This is the rigid half-shell that carries the lit paw of a chewable pet ball and screws into the other half. With z = 0 at the equator, the other half offers a 45.8 mm seal bore for a 42 x 1.5 O-ring down to z = -2.5, a 1.5 mm pitch thread between 43.8 and 45.4 mm with a 45 degree bearing flank, and a 43.8 mm pilot bore to z = -7.8; a soft skin is bonded outside a 24.5 mm radius and leaves a 1.7 mm wide paw-shaped window, lit by LEDs in the core 10 mm off the axis. At the pole it holds a nylon bearing ring, 13.2 mm across with a 14 mm eight-sided collar, and a core of 21.5 mm radius, 19.7 mm within 8.6 mm of the equator and flat at z = 18, whirls inside; on the flat stands its bush, with a 17 mm flange up to z = 18.8 and a 10.8 mm journal up to z = 22.8 round a push button; plan for 200 N bites, 3 N m by hand, IP54 and 200,000 a year.

Light must reach the window, so the liner is clear polycarbonate, injection moulded round the bearing ring. Two slides form the thread and the O-ring's groove.

The wall is 2 mm. Away from its edge and the pole a 200 N bite dents it by about 0.41 x 200 x 23.5 / (2,300 x 4) = 0.2 mm, well short of the core, which is 1 mm away. At the pole the hub has only 0.2 mm of float above the bush's flange, so a bite there lands on the core.

The groove's floor is 43.5 mm across. It stretches the ring by 3.6% and leaves 1.15 mm for the cord, a squeeze of 22%. Only 1.1 mm of wall remains under it, a weak place in a bite near the equator, so its corners have 0.4 mm radii. This needs testing.

Below the 400 degree thread, a plain 43.4 mm nose slips inside the other thread's crest first and centres the halves. For the light, a rib of the paw's outline stands 1 mm above the liner and fills the window's lower part. A funnel at the pole guides the core's bearing into the ring.

The model, in CadQuery:

```python
"""Upper liner."""

import math
import cadquery as cq

BALL_R = 26
SKIN = 1.5
LINER_WALL = 2
LINER_R = BALL_R - SKIN
CAVITY_R = LINER_R - LINER_WALL
RIB_DRAFT = 0.5
BOSS_BLEND = 1
BLEND = 0.4
SMALL_BLEND = 0.2
TOES = ((3, 5.7, 12), (7.9, 2.3, 15))  # x, y, outward lean
TOE_A, TOE_B = 2.5, 3.3
HEEL_X, HEEL_Y, HEEL_R = 2.9, -4.9, 4  # the pad's two lobes, which the light band follows
PALM_R = 7.3
BAND_GAP = 0.8
BAND_W = 1.7
BAND_DEPTH = 0.5
BRIDGE_W = 5.8  # the band is open at the heel
PITCH = 1.5
THREAD_R = 22.5
THREAD_DEPTH = 0.8
THREAD_CLEAR = 0.2
THREAD_RAMP, THREAD_BACK, THREAD_CREST = 45, 15, 0.2  # a cap's thread: the other half's, with the same round crest and ramp, strips off its mould's core
MALE_ARC = 400
THREAD_Z, THREAD_START = 4.2, 45
RUN_IN = 30  # the threads' ends rise from their roots at this angle
SPIGOT_R = THREAD_R - THREAD_DEPTH
SPIGOT_BORE_R = 20.55
SPIGOT_H = 7.6  # its plain nose centres the halves before the threads meet
SEAL_NECK_R = 21.75
SEAL_GROOVE_Z = 0.6
SEAL_GROOVE_W = 1.9
SEAL_BEAD = 0.5
LEAD_IN = 0.3
CORE_FLAT = 18
END_FLOAT = 0.2
POLE_BORE_D = 11  # the skin spans it, and gives under a finger
BUSH_FLANGE_T = 0.8
BUSH_TOP = 22.8
POLE_HUB_D, POLE_HUB_Z = 16.6, CORE_FLAT + BUSH_FLANGE_T + END_FLOAT
FUNNEL_W, FUNNEL_H = 2.1, 1.8  # with the bush's nose it catches a core that leans 2.6 off the axis
RING_WALL, RING_KEY, RING_KEY_Z, RING_KEY_T = 1.1, 0.4, 20.9, 0.9  # the nylon ring in which the bush runs; an eight-sided collar keys it in the liner


def across(radius, z):
    """Radius of a sphere's section at height z (or its height at that radius)."""
    return math.sqrt(radius**2 - z**2)


def lean(height, angle):
    return abs(height) * math.tan(math.radians(angle))


def circles(form, *corners):
    """The edges that these corners (r, z) of a turned form make."""
    return form.edges().filter(
        lambda e: e.geomType() == "CIRCLE"
        and any(math.dist((e.radius(), e.Center().z), corner) < 0.01 for corner in corners)
    )


def paw_field(grown):
    """Toes and heel, grown by so much and run together."""
    field = cq.Workplane("XY").circle(PALM_R).extrude(BALL_R)
    for side in (1, -1):
        field = field.union(cq.Workplane("XY").moveTo(side * HEEL_X, HEEL_Y).circle(HEEL_R + grown).extrude(BALL_R))
        for x, y, tilt in TOES:
            toe = (
                cq.Workplane("XY")
                .moveTo(side * x, y)
                .ellipse(TOE_A + grown, TOE_B + grown, rotation_angle=-side * tilt)
                .extrude(BALL_R)
            )
            field = field.union(toe)
    return field


def band_outline():
    bridge = cq.Workplane("XY").center(0, -BALL_R / 2).rect(BRIDGE_W, BALL_R).extrude(BALL_R)
    return (
        paw_field(BAND_GAP + BAND_W)
        .cut(paw_field(BAND_GAP))
        .cut(bridge)
        .edges("|Z")
        .filter(lambda e: e.Center().y < 0 and abs(abs(e.Center().x) - BRIDGE_W / 2) < 0.01)
        .fillet(0.8)
    )


def thread(root_r, crest_r, z, arc):
    """A thread between these radii that begins so far below the equator, with a run-in at each end. The two threads bear on their ramps."""
    lengths = 4
    pitch_r, sunk = THREAD_R - (THREAD_DEPTH - THREAD_CLEAR) / 2, root_r - 0.1

    def half(r, flank):
        return (PITCH - THREAD_CLEAR) / 4 - (r - pitch_r) * math.tan(math.radians(flank))

    def ramp(r):
        return z - half(r, THREAD_RAMP)

    def back(r):
        return z + half(r, THREAD_BACK)

    def along(angle):
        return cq.Location((0, 0, PITCH * angle / 360), (0, 0, 1), THREAD_START + angle)

    path = cq.Wire.makeHelix(PITCH, PITCH * arc / lengths / 360, pitch_r, center=cq.Vector(0, 0, z))
    corners = [(sunk, ramp(sunk)), (crest_r, ramp(crest_r)), (crest_r, back(crest_r)), (sunk, back(sunk))]
    section = cq.Sketch().polygon([*corners, corners[0]]).vertices(">X").fillet(THREAD_CREST)
    length = cq.Workplane("XZ").placeSketch(section).sweep(path, isFrenet=True).val()

    first, *others = [length.moved(along(k * arc / lengths)) for k in range(lengths)]
    turns = cq.Workplane(obj=first.fuse(*others))
    cutter = cq.Workplane("XY").box(2, 4, PITCH - 0.02, centered=(False, True, True)).val()
    for end, way in ((0, -1), (arc, 1)):
        run_in = cq.Location((sunk, 0, (ramp(sunk) + back(sunk)) / 2), (0, 0, 1), way * RUN_IN)
        turns = turns.cut(cq.Workplane(obj=cutter.moved(along(end) * run_in)))
    return turns.rotate((0, 0, 0), (1, 0, 0), 180)


def ring_outside():
    outer = POLE_BORE_D / 2 + RING_WALL
    corner_r = (outer + RING_KEY) / math.cos(math.radians(22.5))
    angles = [math.radians(22.5 + 45 * k) for k in range(8)]
    key = (
        cq.Workplane("XY", origin=(0, 0, RING_KEY_Z))
        .polyline([(corner_r * math.cos(a), corner_r * math.sin(a)) for a in angles])
        .close()
        .extrude(RING_KEY_T)
    )
    return cq.Workplane("XY", origin=(0, 0, POLE_HUB_Z)).circle(outer).extrude(BUSH_TOP - POLE_HUB_Z).union(key)


# Threaded spigot, O-ring groove and the pole's hub with its funnel
neck, collar, journal = SEAL_NECK_R, THREAD_R + THREAD_CLEAR, POLE_BORE_D / 2
groove, groove_end, waist_z = -SEAL_GROOVE_Z, -SEAL_GROOVE_Z - SEAL_GROOVE_W, across(CAVITY_R, SPIGOT_BORE_R)
bead_end, mouth = groove_end - SEAL_BEAD, SPIGOT_BORE_R + lean(SPIGOT_H + waist_z, RIB_DRAFT)
hub_foot = (POLE_HUB_D / 2 + 0.1, across(CAVITY_R, POLE_HUB_D / 2 + 0.1))
diagonal = math.sqrt(0.5)

# the light band: a rib that stands in the skin's window, frosted on top
band = (
    band_outline()
    .intersect(cq.Workplane("XY").sphere(BALL_R - BAND_DEPTH))
    .cut(cq.Workplane("XY").sphere(LINER_R - 0.5))
)

liner = (
    cq.Workplane("XZ")
    .moveTo(journal, across(LINER_R, journal))
    .threePointArc((LINER_R * diagonal, LINER_R * diagonal), (LINER_R, 0))
    .lineTo(collar, 0)
    .lineTo(collar, groove)
    .lineTo(neck, groove)
    .lineTo(neck, groove_end)
    .lineTo(THREAD_R, groove_end)
    .lineTo(THREAD_R, bead_end + 0.1)
    .lineTo(SPIGOT_R, bead_end)
    .lineTo(SPIGOT_R, 0.5 - SPIGOT_H)
    .lineTo(SPIGOT_R - LEAD_IN, -SPIGOT_H)
    .lineTo(mouth + 0.2, -SPIGOT_H)
    .lineTo(mouth, 0.5 - SPIGOT_H)
    .lineTo(SPIGOT_BORE_R, waist_z)
    .threePointArc((CAVITY_R * diagonal, CAVITY_R * diagonal), hub_foot)
    .lineTo(POLE_HUB_D / 2, POLE_HUB_Z)
    .lineTo(journal + FUNNEL_W, POLE_HUB_Z)
    .lineTo(journal, POLE_HUB_Z + FUNNEL_H)
    .close()
    .revolve(360, (0, 0, 0), (0, 1, 0))
    .cut(ring_outside())
)
liner = circles(liner, hub_foot).fillet(BOSS_BLEND)
liner = circles(liner, (neck, groove), (neck, groove_end)).fillet(BLEND)
liner = circles(liner, (SPIGOT_R, bead_end)).fillet(SMALL_BLEND)
liner = liner.union(band).union(thread(SPIGOT_R, THREAD_R, THREAD_Z, MALE_ARC))

result = liner
```
